- An earthed box that carries a heater's hot bay, its insulation and its power board as one unit, which is tested before the covers go on.
- Datum: centre of the underside, y to the rear, z up (mm).
- The bay is 167 x 110.5, with lugs to 180.5 x 124, and needs 8 of insulation round it. It hangs by M3 screws from above at (±69, ±70.5), z 65, and weighs 32 N in all.
- A cover takes M3 screws from below at (±84, ±70), z 65.
- A base is screwed on from below, M3, at (±71, -48) and (±71, 34).
- The board stands behind the rear wall on M3 stand-offs at (±59, z 7), (±59, z 57) and (-19.5, z 7).
- Two grommets for 11 mm holes at x ±71, z 11; two M4 earth points; a reset button above (0, 30).
- 1,500 a year.

The box must conduct to earth, stand the heat and hold threads in thin walls. Galvanised sheet, 1 mm thick, does this with pressed-in nuts and stand-offs. At this volume it is laser-cut as a cross and folded, without tooling of its own.

Inside it is 184.5 x 128 mm, which leaves 8.75 mm round the bay for insulation and 2 mm beyond its lugs. The walls are 65 mm high. Front and rear turn outward into flanges that reach 75 mm from the centre and take both the bay's screws and the cover's. Each bay screw puts 8 N of weight at 6 mm from the wall; over 20 mm of flange that is 8 x 6 / 3.3 = 15 MPa.

The corners stay open by 1 mm so that the walls fold freely. Nuts fill the holes in the floor except one of 5 mm under the reset button, which also drains the box. Bends have a 1 mm inside radius.

The model, in CadQuery:

```python
"""Heat shield."""

import cadquery as cq

CUTOUT = (0, 30)
SHIELD_W, SHIELD_D, SHIELD_T, SHIELD_Z, BOSS_Z, FLANGE_Y, FLANGE_R = 184.5, 128, 1, 11, 76, 75, 4
HANGERS = [(x, y) for x in (-84, 84) for y in (-70, 70)]
EAR_X = 69
EAR_Y = 70.5
FLOOR_SCREWS, EARTH_SCREWS = [(x, y) for x in (-71, 71) for y in (-48, 34)], [(60, 54), (74, 54)]
CLINCH_HOLE, RESET_HOLE = {3: 4.2, 4: 5.4}, 5  # the hole under the cut-out's button also drains the box
GROMMET_X, GROMMET_Z, GROMMET_HOLE = 71, 22, 11
SHIELD_H = BOSS_Z - SHIELD_Z
POWER_Z = 43
POWER_HOLES = [(-19.5, 25), *[(x, y) for x in (-59, 59) for y in (-25, 25)]]

EARS = [(x, y) for x in (-EAR_X, EAR_X) for y in (-EAR_Y, EAR_Y)]
FLOOR_HOLES = [(CLINCH_HOLE[3], FLOOR_SCREWS), (CLINCH_HOLE[4], EARTH_SCREWS), (RESET_HOLE, [CUTOUT])]
FLANGE_HOLES = [(CLINCH_HOLE[3], EARS), (3.8, HANGERS)]
REAR_HOLES = [(CLINCH_HOLE[3], [(x, POWER_Z - y) for x, y in POWER_HOLES]), (GROMMET_HOLE, [(-GROMMET_X, GROMMET_Z), (GROMMET_X, GROMMET_Z)])]

# inner faces of the walls; bends have an inner radius of t and an outer one of 2 * t
x, y, t, h = SHIELD_W / 2, SHIELD_D / 2, SHIELD_T, SHIELD_H

# floor and side walls
sides = (
    cq.Workplane("XZ")
    .moveTo(0, 0)
    .lineTo(x - t, 0)
    .tangentArcPoint((x + t, 2 * t), relative=False)
    .lineTo(x + t, h)
    .lineTo(x, h)
    .lineTo(x, 2 * t)
    .tangentArcPoint((x - t, t), relative=False)
    .lineTo(0, t)
    .mirrorY()
    .extrude(y - t, both=True)
)

# floor, front and rear walls with their flanges
ends = (
    cq.Workplane("YZ")
    .moveTo(0, 0)
    .lineTo(y - t, 0)
    .tangentArcPoint((y + t, 2 * t), relative=False)
    .lineTo(y + t, h - 2 * t)
    .tangentArcPoint((y + 2 * t, h - t), relative=False)
    .lineTo(FLANGE_Y, h - t)
    .lineTo(FLANGE_Y, h)
    .lineTo(y + 2 * t, h)
    .tangentArcPoint((y, h - 2 * t), relative=False)
    .lineTo(y, 2 * t)
    .tangentArcPoint((y - t, t), relative=False)
    .lineTo(0, t)
    .mirrorY()
    .extrude(x - t, both=True)
)

shield = sides.union(ends).edges("|Z and (<Y or >Y)").fillet(FLANGE_R)

for d, spots in FLOOR_HOLES + FLANGE_HOLES:
    shield = shield.cut(cq.Workplane("XY").pushPoints(spots).circle(d / 2).extrude(SHIELD_H))

for d, spots in REAR_HOLES:
    shield = shield.cut(
        cq.Workplane("XZ", origin=(0, y + t / 2, -SHIELD_Z))
        .pushPoints(spots)
        .circle(d / 2)
        .extrude(SHIELD_T, both=True)
    )

result = shield
```
